Fifty times a turn, this spring must click into a pipette's volume wheel and hold the 0.02 µL step, without pushing the wheel sideways. The wheel's notched ring has floors at 6.5 mm and crests at 6.7 mm from its axis and stands 2.1 mm tall on a wider drum, with the frame's plate 2.2 mm above that drum. The spring is carried by a 2 mm steel axle, 9.8 mm from the wheel's axis, which can turn a little in the frame; it has room out to 8.9 mm from the wheel's axis and 3.7 mm round the axle. The whole dial may take at most 40 N mm, and the 40,000 springs made a year stay tensioned through steam at 121 °C.

A single pawl would push the wheel against its bearing, so two arms reach round the ring from one eye and press from opposite sides. Fifty is an even number, so both pawls find a notch together. The eye's 1.98 mm hole grips the axle, and as the axle can turn, the arms centre themselves on the ring.

The noses stand at 6.2 mm radius when free. They press 0.3 mm in the notches and bend out 0.5 mm over the crests. The arms run from 7.1 to 8.3 mm radius: 0.4 mm clear of the crests inside, and just inside the room when fully bent.

Each arm is 1.2 mm thick and about 9.8 mm long. Taken as a straight beam, it strains by 1.5 × 1.2 × 0.5 / 9.8² = 0.9% at a crest. PEEK can take that and keep its spring in steam.

A flat shape 1.5 mm thick fits the 2.2 mm gap and comes out of a plain two-plate mould, gated at the eye, away from the bending arms.

The model, in CadQuery:

```python
"""Click spring."""

import cadquery as cq

GAP = 0.2
CLICK_R = 6.7
PAWL_T = 1.5
PAWL_W = 1.2
MODULE = 0.7
WHEEL_TEETH = 20
PINION_TEETH = 8
AXLE_D = 2
AXLE_X = MODULE * (WHEEL_TEETH + PINION_TEETH) / 2

inner = CLICK_R + 0.4
nose = CLICK_R - 0.5

# the pawls' noses press 0.3 into the click ring
pawl = (
    cq.Workplane("XY", origin=(0, nose, 0))
    .polyline([(-0.1, 0), (-0.9, 0.95), (-0.9, 1.3), (0.9, 1.3), (0.9, 0.95), (0.1, 0)])
    .close()
    .extrude(PAWL_T)
)

spring = (
    cq.Workplane("XY")
    .circle(inner + PAWL_W)
    .extrude(PAWL_T)
    .intersect(cq.Workplane("XY").box(20, 20, PAWL_T, centered=(False, True, False)).translate((-0.9, 0, 0)))
    .union(cq.Workplane("XY").center(AXLE_X / 2, 0).slot2D(AXLE_X + 4.4, 4.4).extrude(PAWL_T))
    .cut(cq.Workplane("XY").circle(inner).extrude(PAWL_T))
    .union(pawl)
    .union(pawl.mirror("XZ"))
    .cut(cq.Workplane("XY").center(AXLE_X, 0).circle(AXLE_D / 2 - 0.01).extrude(PAWL_T))
)

# a lead-in at each end of the axle's bore
spring = spring.edges("%CIRCLE").edges(cq.selectors.RadiusNthSelector(0)).chamfer(GAP + 0.01)

result = spring
```
